- Trim along the top rear edge of a mixer's case. It supports one sheet and holds the edge of another.
- Datum: y down from the control face, z from the case's front end, x from the centre line.
- Faceplate: 1.2 mm thick, front at y = 0, rear edge at z = 338. It needs support from behind against a 50 N hand. Spacers behind it reach to z = 332.
- Rear panel: 1.2 mm thick before paint, between z = 350.5 and 351.7, top edge at y = 1.5. It slides in along y and must be held both ways along z.
- Control plate: front face y = 8.2, ends at z = 347.5, 1.2 mm thick. It has 3.4 mm holes at x = −95, 15 and 125, z = 343.5, reached from behind.
- Side walls at x = ±156.
- Hands and cords rub on it.
- 3,000 a year.

Everything asked of this rail runs along its whole length, so an extrusion gives it in one section. It is 6063-T6 aluminium, sawn to 311 mm, drilled and powder coated.

A ledge 4 mm long and 2.5 mm thick reaches under the faceplate and overlaps it by 3.5 mm. With 50 N at its tip the moment is 200 N·mm; spread over 20 mm of length that is about 10 MPa.

The groove for the rear panel is 1.6 mm wide, so 0.4 mm is left for paint and powder. Its floor is at y = 1, 0.5 mm clear of the panel, and its outer lip is 1.4 mm thick.

The body is hollow, with a 2.5 mm front wall and a 3.5 mm back wall. The thicker wall has three 2.3 mm pilot holes for tapping screws, so no fixing shows. The outside stands 2 mm proud of the faceplate, with rounded corners.

CAD program (CadQuery, mm):

```python
"""Rear rail."""

import cadquery as cq

INNER = 156  # half the width between the sides
GAP = 0.5  # between cut edges
PANEL_HALF = INNER - GAP
SHEET = 1.2
SPACER_L = 7
PLATE_Y = SHEET + SPACER_L
FRAME_Z = (5.2, 350.5)
REAR_TOP, REAR_Y = FRAME_Z[1] + SHEET, 1.5
RAIL_Y = -2
REAR_RAIL_Z = (338.5, 353.5)
RAIL_WALL, RAIL_BACK, LEDGE, TAPPING_PILOT = 2.5, 3.5, 4, 2.3
RAIL_SCREW_X = (-95, 15, 125)
REAR_SCREW_Z = 343.5
RAIL_LIP_Y, RAIL_LIP_Z = 5, REAR_TOP + 0.4  # with room for paint and powder
LEDGE_BACK = SHEET + RAIL_WALL
REAR_RAIL = [(RAIL_Y, REAR_RAIL_Z[0], 1), (SHEET, REAR_RAIL_Z[0], 0.2), (SHEET, REAR_RAIL_Z[0] - LEDGE, 0.5), (LEDGE_BACK, REAR_RAIL_Z[0] - LEDGE, 0.5),
             (LEDGE_BACK, REAR_RAIL_Z[0], 0.5), (PLATE_Y, REAR_RAIL_Z[0], 0.5), (PLATE_Y, FRAME_Z[1], 0.5), (REAR_Y - GAP, FRAME_Z[1], 0.4),
             (REAR_Y - GAP, RAIL_LIP_Z, 0.4), (RAIL_LIP_Y, RAIL_LIP_Z, 0.6), (RAIL_LIP_Y, REAR_RAIL_Z[1], 0.6), (RAIL_Y, REAR_RAIL_Z[1], 1)]


def facing(y):
    """A workplane at depth y that looks toward the operator; its axes are x and z."""
    return cq.Workplane("XZ", origin=(0, y, 0))


def rounded_section(corners):
    points = [c[:2] for c in corners]
    section = cq.Sketch().polygon(points + points[:1])
    for u, v, r in corners:
        section = section.reset().vertices(cq.selectors.NearestToPointSelector((u, v, 0))).fillet(r)
    return section.reset()


def rail_hollow(z0, z1):
    """Corners of the void in a rail"""
    y0, y1 = RAIL_Y + RAIL_WALL, PLATE_Y - RAIL_BACK
    return [(y0, z0 + RAIL_WALL, 1), (y1, z0 + RAIL_WALL, 1), (y1, z1 - RAIL_WALL, 1), (y0, z1 - RAIL_WALL, 1)]


REAR_HOLLOW = rail_hollow(REAR_RAIL_Z[0], FRAME_Z[1])

end = cq.Workplane("YZ", origin=(-PANEL_HALF, 0, 0))
rail = end.placeSketch(rounded_section(REAR_RAIL)).extrude(2 * PANEL_HALF)
hollow = end.placeSketch(rounded_section(REAR_HOLLOW)).extrude(2 * PANEL_HALF)
pilots = (
    facing(PLATE_Y)
    .pushPoints([(x, REAR_SCREW_Z) for x in RAIL_SCREW_X])
    .circle(TAPPING_PILOT / 2)
    .extrude(RAIL_BACK)
)

result = rail.cut(hollow).cut(pilots)
```
